- Keeps two ball bearings apart on a crank pin inside an ultra-high-vacuum drive.
- The pin is 9.995 mm in diameter. The bearings' facing sides are 11 mm apart.
- Inner rings: bore 10 mm with a 0.3 chamfer, about 14.8 mm outside. The outer rings turn relative to them and must not be touched.
- A thrust of 118 N passes from one inner ring to the other.
- Baked at 300 °C; no gas may stay trapped against the pin.
- One per unit, 300 a year.

The thrust is small, so contact and venting shape this part. An outside diameter of 12.5 mm bears well inside the inner rings' 14.8 mm and cannot reach the outer rings. The 10.1 mm bore slides over the pin with 0.1 mm to spare. That leaves a 1.2 mm wall and 42.6 mm² of section, so 118 N makes under 3 MPa.

With both ends pressed against bearing rings, the thin gap round the pin would hold gas and release it slowly. A 1.5 mm hole through one side, halfway along, lets it out.

I turn it from 304 tube, parting it off and facing it to 11 mm. Square ends matter more than strength here, because they set how the bearings sit.

The model, in OpenSCAD:

```openscad
// Crank spacer.

$fn = 96;

SHOULDER_D = 12.5;
CRANK_SPACER_L = 11;
SPACER_BORE = 10.1;
SPACER_VENT_D = 1.5;

eps = 0.01;

module band(outside, bore, z, width) {
    translate([0, 0, z])
        difference() {
            cylinder(d = outside, h = width);
            translate([0, 0, -eps])
                cylinder(d = bore, h = width + 2 * eps);
        }
}

module spacer() {
    difference() {
        band(SHOULDER_D, SPACER_BORE, 0, CRANK_SPACER_L);
        translate([0, 0, CRANK_SPACER_L / 2])
            rotate([0, 90, 0])
                cylinder(d = SPACER_VENT_D, h = SHOULDER_D / 2 + eps);
    }
}

spacer();
```
